This is the floor of a spraying drone's hub. Datum: hub centre, x right, y to the nose; sizes in mm.
- Twelve tube clamps stand on arm lines every 60° from +x, at radii 68 and 106 (0° and 180°) or 68 and 160 (the others). Each has two M4 screws, 24.5 either side of its line.
- Four leg feet at (±88.2, ±70), each with M4 screws on 30 x 39.
- More M4: (±8, ±153.2) and (±12, -112). M3: radius 50 at 30°, 150° and 270°.
- Passages: 16 at (0, -80), 5 at (-28, -152), 6.5 at (±105, 108).
- Power plugs rise through the middle, out to radius 38.
- A cover with a 2.5 wall surrounds it; rim corners (±124, ±38), (±136, ±96), (±121, ±136), (±52, ±176).
- One clamp can pull up with 3.2 kN. A second plate ties the clamps' tops.
- Spray mist; 300 a year.

Everything here is a flat pattern of holes, so I laser-cut it from 2 mm 6061-T6 and anodise it against the spray. A change of pattern then costs no tooling.

The thickness is checked at the screws. Two M4 button heads, 7.6 mm across, share 3.2 kN: 3,200 / (2 x π x 7.6 x 2) = 34 MPa of shear round the heads. The upper plate, tied to this one through the clamps, shares the bending.

The outline follows the cover's rim 6 mm inside it, which leaves about 3 mm to the cover's wall, and its corners are rounded to 6 mm. The plate measures 340 x 259 mm. An 86 mm window lets the plugs through with 5 mm to spare all round and still leaves 5 mm of metal inside the board's screw holes. Screw holes are 4.5 mm for M4 and 3.4 mm for M3, so that clamps and feet can settle before they are tightened.

The part in build123d (millimetres):

```python
"""Bottom plate."""

import math
from build123d import *

ARM_Z = 660
ARMS = (0, 60, 120, 180, 240, 300)
SIDE_ARMS = (0, 180)
CLEAR = {3: 3.4, 4: 4.5, 5: 5.5}  # clearance holes
PLATE_T = 2
CLAMP_H = 25
CLAMP_BOLT = 24.5
CAP_SCREW = 14
INNER_CLAMP_R = 68
OUTER_CLAMP_R = {angle: 106 if angle in SIDE_ARMS else 160 for angle in ARMS}
BOTTOM_Z = ARM_Z - CLAMP_H - PLATE_T
BOTTOM_INSET = 6
BOTTOM_WINDOW_D = 86
GROMMET_AT = (0, -80)
GROMMET_D = 16
STATUS_AT, STATUS_HOLE = (-28, -152), 5
AERIAL_AT = [(-105, 108), (105, 108)]
AERIAL_HOLE = 6.5
BOARD_SCREW_R, BOARD_SCREW_ANGLES = 50, (30, 150, 270)
CANOPY_Z, CANOPY_WALL = 632, 2.5
CANOPY_QUARTER = [(124, 38), (136, 96), (121, 136), (52, 176)]  # corners of the rim
SKIRT_LEAN = 5
BRACKET_SCREWS = 16
BRACKET_SCREW_IN = 20
LEG_LEAN = 20
LEG_Y = 70
SKID_X = 312
FOAM_D = 36
SKID_Z = FOAM_D / 2
LEG_TOP = (BOTTOM_Z - SKID_Z) / math.cos(math.radians(LEG_LEAN))  # along the leg, from the skid's axis
SEAT_SCREWS = (30, 39)
MANIFOLD_Y, MANIFOLD_SCREWS = -112, 24


def tan(degrees):
    return math.tan(math.radians(degrees))


def cos(degrees):
    return math.cos(math.radians(degrees))


def sin(degrees):
    return math.sin(math.radians(degrees))


def polar(radius, angle, aside=0):
    return radius * cos(angle) - aside * sin(angle), radius * sin(angle) + aside * cos(angle)


def grid(across, along):
    return [(i * across / 2, j * along / 2) for j in (-1, 1) for i in (-1, 1)]


def inset(plan, by):
    """An anticlockwise polygon with its sides moved inward, by one amount or one for each side."""
    by = by if isinstance(by, list) else [by] * len(plan)
    sides = []
    for (x0, y0), (x1, y1), amount in zip(plan, plan[1:] + plan[:1], by):
        nx, ny = (y0 - y1) / math.hypot(x1 - x0, y1 - y0), (x1 - x0) / math.hypot(x1 - x0, y1 - y0)
        sides.append((nx, ny, nx * x0 + ny * y0 + amount))
    return [((c * e - b * f) / (a * e - b * d), (a * f - c * d) / (a * e - b * d)) for (a, b, c), (d, e, f) in zip(sides[-1:] + sides, sides)]


CANOPY_PLAN = CANOPY_QUARTER + [(-x, y) for x, y in CANOPY_QUARTER[::-1]] + [(-x, -y) for x, y in CANOPY_QUARTER] + [(x, -y) for x, y in CANOPY_QUARTER[::-1]]
CANOPY_END = CANOPY_QUARTER[-1][1]
CLAMP_BOLTS, CAP_SCREWS = ([polar(r, angle, side * aside) for angle in ARMS for r in (INNER_CLAMP_R, OUTER_CLAMP_R[angle]) for side in (-1, 1)] for aside in (CLAMP_BOLT, CAP_SCREW))
SEAT_X = SKID_X - LEG_TOP * sin(LEG_LEAN)
SEAT_BOLTS = [(x + dx, y + dy) for x, y in grid(2 * SEAT_X, 2 * LEG_Y) for dx, dy in grid(*SEAT_SCREWS)]
BRACKET_AT = Pos(0, -CANOPY_END + CANOPY_WALL / cos(SKIRT_LEAN) + (BOTTOM_Z + PLATE_T - CANOPY_Z) * tan(SKIRT_LEAN), BOTTOM_Z + PLATE_T)
BRACKET_BOLTS = grid(BRACKET_SCREWS, -2 * (BRACKET_AT.position.Y + BRACKET_SCREW_IN))
BOARD_SCREWS = [polar(BOARD_SCREW_R, angle) for angle in BOARD_SCREW_ANGLES]
MANIFOLD_BOLTS = [(side * MANIFOLD_SCREWS / 2, MANIFOLD_Y) for side in (-1, 1)]

with BuildPart() as plate:
    with BuildSketch() as outline:
        Polygon(*inset(CANOPY_PLAN, BOTTOM_INSET), align=None)
        fillet(outline.vertices(), 6)
        Circle(BOTTOM_WINDOW_D / 2, mode=Mode.SUBTRACT)
    extrude(amount=PLATE_T)
    for d, places in ((CLEAR[4], CLAMP_BOLTS + SEAT_BOLTS + BRACKET_BOLTS + MANIFOLD_BOLTS), (CLEAR[3], BOARD_SCREWS), (GROMMET_D, [GROMMET_AT]), (STATUS_HOLE, [STATUS_AT]), (AERIAL_HOLE, AERIAL_AT)):
        with Locations(*places):
            Hole(d / 2)

result = plate.part
```
